- One half of an insulating enclosure round three live upright copper bars in a switchgear cabinet. An identical half, turned round, closes it from the other side; six pairs stack up the bars.
- Datum: middle bar's axis, lower edge of one 300 mm stacking pitch.
- Bars: 6 wide, 40 deep, at x -80, 0 and 80. A steel plate, and a cover behind, lie 35 mm from the bars' middle plane.
- Plug-in contacts, 21 wide and 16 high, reach each bar at height 240. Two guide fingers, 8 wide, enter at x -40 and 40, from 12 below that height to 24 above.
- M5 screws pass through at x ±108, heights 80 and 180.
- Short circuit: 6.9 kN/m sideways on each bar; supports 100 mm apart at most.
- An arc must not cross between bars.
- 4,800 a year.

Insulation, heat and a hard sideways push point to a glass-filled thermoset, and 4,800 a year pays for a press tool. The part is pressed from sheet moulding compound, with 1° of draft on walls and ribs.

A 3 mm web, 236 x 299.5, carries walls that give each bar a channel of its own. At 300 it would fill the stacking pitch with no play, and halves pressed over length wouldn't go in between their neighbours. Ribs at 40, 130, 220 and 260 hold the bars in slots 6.5 wide. The largest spacing is 90 mm, and across the joint to the next half it is 80, so a rib pair takes 6.9 × 90 = 620 N. Draft thins the ribs, so each half bears on about 17 x 5.3 mm: 620 / 180 = 3.4 MPa.

The walls end in thin tongues, set off centre. When an identical half is turned round, the tongues pass each other and lap by 5.6 mm, so no straight gap joins two channels within a pair. Where two pairs meet, the tongues stop 1 mm short of each end of the pitch and draft shortens the walls, which alone would leave a straight slit from bar to bar, 2 mm high at the middle plane, where an arc could cross. So each half has two upright fins between its channels, 3 thick, at x -38 and 42, from height 285 to 315. They root in the web, pass 0.5 mm clear over the next one and end level with the tongues, so those of the turned half lap them. The halves on the steel plate then go in from the top down, those behind from the bottom up.

The ports are 26 x 24, between the two upper ribs, and slots 13 wide take the guide fingers. Pillars round the screws meet at the middle plane, so that tightening doesn't squeeze the bars. Two seats 20 deep would leave a 40 mm bar no play, and one rolled over size would take the screws' pull, so the seats are 20.3 deep.

The model, in CadQuery:

```python
"""Bus barrier. One of two like halves, its outer face on z = 0. Each bar has a channel of its own; the walls of the halves lap."""

import cadquery as cq

CLEAR = {3: 3.4, 4: 4.5, 5: 5.5, 6: 6.6, 8: 9, 10: 11, 12: 13.5}  # clearance holes, ISO 273
PHASE = 80
DROP_W = 40
DROP_T = 6
BARRIER_W, BARRIER_L, BARRIER_D, BARRIER_WEB = 236, 300, 35, 3
BARRIER_PORT, BARRIER_RIBS = 240, (40, 130, 220, 260)
BARRIER_BOLTS = [(x, y) for x in (-108, 108) for y in (80, 180)]
STAB_BASE_Z = (-12, 8.2)
WEDGE_T = 8
WEDGE_TOP = 24
STAB_FIX_XS = (-PHASE / 2, PHASE / 2)


def points_at(z, points):
    return cq.Workplane("XY", origin=(0, 0, z)).pushPoints(points)


bars, middle, lap = (-PHASE, 0, PHASE), BARRIER_L / 2, 3
walls = [x + side * 18 for x in bars for side in (-1, 1)]
ribs = [(x, y) for x in bars for y in BARRIER_RIBS]
wall_h = BARRIER_D - lap - BARRIER_WEB
length = BARRIER_L - 0.5  # play between stacked halves

barrier = points_at(0, [(0, middle)]).rect(BARRIER_W, length).extrude(BARRIER_WEB)
barrier = barrier.union(
    points_at(BARRIER_WEB, [(x, middle) for x in walls]).rect(6, length).extrude(wall_h, taper=1)
)
tongues = (
    points_at(BARRIER_D - lap, [(x + 1.3, middle) for x in walls])
    .rect(2.2, BARRIER_L - 2)
    .extrude(2 * lap - 0.2, taper=1)
)
barrier = barrier.union(tongues)

# fins across the joint to the next half, clear of its web; those of the turned half lap them
fins = (
    points_at(BARRIER_WEB, [(x + 2, BARRIER_L) for x in (-PHASE / 2, PHASE / 2)])
    .rect(3, 30)
    .extrude(BARRIER_D + lap - 0.2 - BARRIER_WEB, taper=1)
)
web_room = points_at(BARRIER_WEB, [(0, middle + length / 2 + 10)]).rect(BARRIER_W, 20).extrude(0.5)
barrier = barrier.union(fins.cut(web_room))

# two of them hood each port
barrier = barrier.union(points_at(BARRIER_WEB, ribs).rect(34, 6).extrude(wall_h, taper=1))
# seats of the bars, 0.3 deeper than half a bar, so that the pillars meet first
barrier = barrier.cut(points_at(BARRIER_D, ribs).rect(DROP_T + 0.5, 8).extrude(-(DROP_W / 2 + 0.3), taper=0.5))

barrier = barrier.union(points_at(BARRIER_WEB, BARRIER_BOLTS).circle(17 / 2).extrude(wall_h, taper=1))
barrier = barrier.union(points_at(BARRIER_D - lap, BARRIER_BOLTS).circle(13 / 2).extrude(lap, taper=1))
barrier = barrier.cut(
    points_at(BARRIER_D, BARRIER_BOLTS).circle((CLEAR[5] + 0.6) / 2).extrude(-BARRIER_D, taper=0.5)
)

ports = (
    points_at(0, [(x, BARRIER_PORT) for x in bars])
    .rect(26, 24)
    .extrude(BARRIER_WEB)
    .edges("|Z")
    .fillet(2)
)
wedge_slots = (
    points_at(0, [(x, BARRIER_PORT + (WEDGE_TOP + STAB_BASE_Z[0]) / 2) for x in STAB_FIX_XS])
    .rect(WEDGE_T + 5, WEDGE_TOP - STAB_BASE_Z[0] + 6)
    .extrude(BARRIER_WEB)
    .edges("|Z")
    .fillet(3.5)
)
barrier = barrier.cut(ports).cut(wedge_slots)

result = barrier
```
